- One of two identical pieces that stand 82 mm apart and carry one side of a field robot's rear hitch below its chassis.
- Datum: distances ahead of the rear axle, heights above ground.
- It hangs from two 160 mm square cross tubes, undersides at 1,350 mm, reaching from 700 to 540 and from 370 to 210 mm ahead.
- It holds three 30 mm pins: lower link at 350 ahead, 416 high; lift arm at 400 ahead, 1,220 high; lift cylinder at 310 ahead, 585 high.
- Worst loads on one piece: 28 kN at the cylinder pin (27 kN down and 8 kN forward, because the cylinder leans), 17 kN up at the link pin, and separately 6 kN rearward at the link pin when a tool snags.
- Plants pass beneath, so nothing may hang below 340 mm.
- Outdoors, in mud. 80 a year.

The plate has to bring three pins down from the chassis without reaching the crop. I cut it from 10 mm S355 by laser. The cylinder pin then bears at 28,000 / (30 × 10) = 93 MPa.

The top edge is 450 mm long and laps 140 mm onto each cross tube, so both share the load. Below that the plate narrows to a 195 mm shank. A snagged tool bends it most where the taper ends, 604 mm above the link pin: 6,000 × 604 / 63,400 = 57 MPa. The leaning cylinder alone bends that section more, as its pin lies 435 mm lower and 42.5 mm behind the shank's middle: (8,000 × 435 + 27,000 × 42.5) / 63,400 = 73 MPa, a fifth of the steel's 355 MPa yield. Large radii lead the taper into the shank.

The foot ends 55 mm below the link pin, at 361 mm above ground. The laser cuts only pilots for the pins. The 30 mm holes are drilled through both plates in line after welding, because weld distortion would otherwise leave the pins skewed.

CAD program (build123d, mm):

```python
"""Hitch hanger. y runs rearward from the rear axle, so places ahead of it are negative. Heights are entered above ground; the finished plate has z = 0 at the cross tubes' undersides, 1,350 up."""

import functools
import math
from build123d import *

BELLY = 1350
SLEEVE_YS = (-620, -290)
FRAME_FRONT, FRAME_REAR = SLEEVE_YS[0] - 80, SLEEVE_YS[1] + 80
PIN = 30
HANGER_T = 10
LINK_LENGTH = 800
LINK_RISE = 6
HITCH_Z = 500
LINK_PIVOT = (-350, HITCH_Z - LINK_LENGTH * math.sin(math.radians(LINK_RISE)))
LIFT_PIVOT = (-400, 1220)
HITCH_CYLINDER_BASE = (-310, 585)
S355 = "structural steel S355"
DARK = "#262b31 paint"


def listed(entry, tapped=(), studs=(), fine=None):
    """Puts a piece on the parts list under its function's name. tapped, studs: the diameters that are threads; fine: their pitch, if it isn't the usual one."""
    def mark(function):
        make = functools.cache(function)
        make.folder = function.__name__.removeprefix("make_")
        make.title, make.entry, make.tapped, make.studs = make.folder.replace("_", " ").capitalize(), entry, tapped, studs
        make.fine = fine
        return make
    return mark


def made(material, finish, tapped=()):
    return listed({"material": material, "finish": finish}, tapped)


def by_size(holes):
    return [(d, [h[:2] for h in holes if h[2] == d]) for d in sorted({h[2] for h in holes})]


def outline(points):
    with BuildSketch() as sketch:
        Polygon(*[p[:2] for p in points], align=None)
        for radius in sorted({p[2] for p in points if len(p) == 3}):
            corners = sketch.vertices()
            fillet([min(corners, key=lambda c: math.dist((c.X, c.Y), p[:2])) for p in points if p[2:] == (radius,)], radius)
    return sketch.sketch


def plate(points, thickness, holes=(), windows=(), plane=Plane.YZ):
    """A flat plate, half of it on each side of the plane."""
    edge, openings = outline(points), [outline(w) for w in windows]
    with BuildPart() as part:
        with BuildSketch(plane):
            add(edge)
            if openings:
                add(openings, mode=Mode.SUBTRACT)
            for d, centres in by_size(holes):
                with Locations(*centres):
                    Circle(d / 2, mode=Mode.SUBTRACT)
        extrude(amount=thickness / 2, both=True)
    return part.part


HANGER_FRONT = -450


@made(S355, DARK)
def make_hitch_hanger():
    foot = LINK_PIVOT[1] - 55
    shape = [(FRAME_FRONT + 20, BELLY), (FRAME_FRONT + 20, BELLY - 40, 20), (HANGER_FRONT, 1020, 200), (HANGER_FRONT, foot, 80), (-290, foot, 55),
             (-255, 540, 200), (-255, 1200, 200), (FRAME_REAR - 20, BELLY)]
    return plate([(p[0], p[1] - BELLY, *p[2:]) for p in shape], HANGER_T, [(y, z - BELLY, PIN) for y, z in (LINK_PIVOT, LIFT_PIVOT, HITCH_CYLINDER_BASE)])


result = make_hitch_hanger()
```
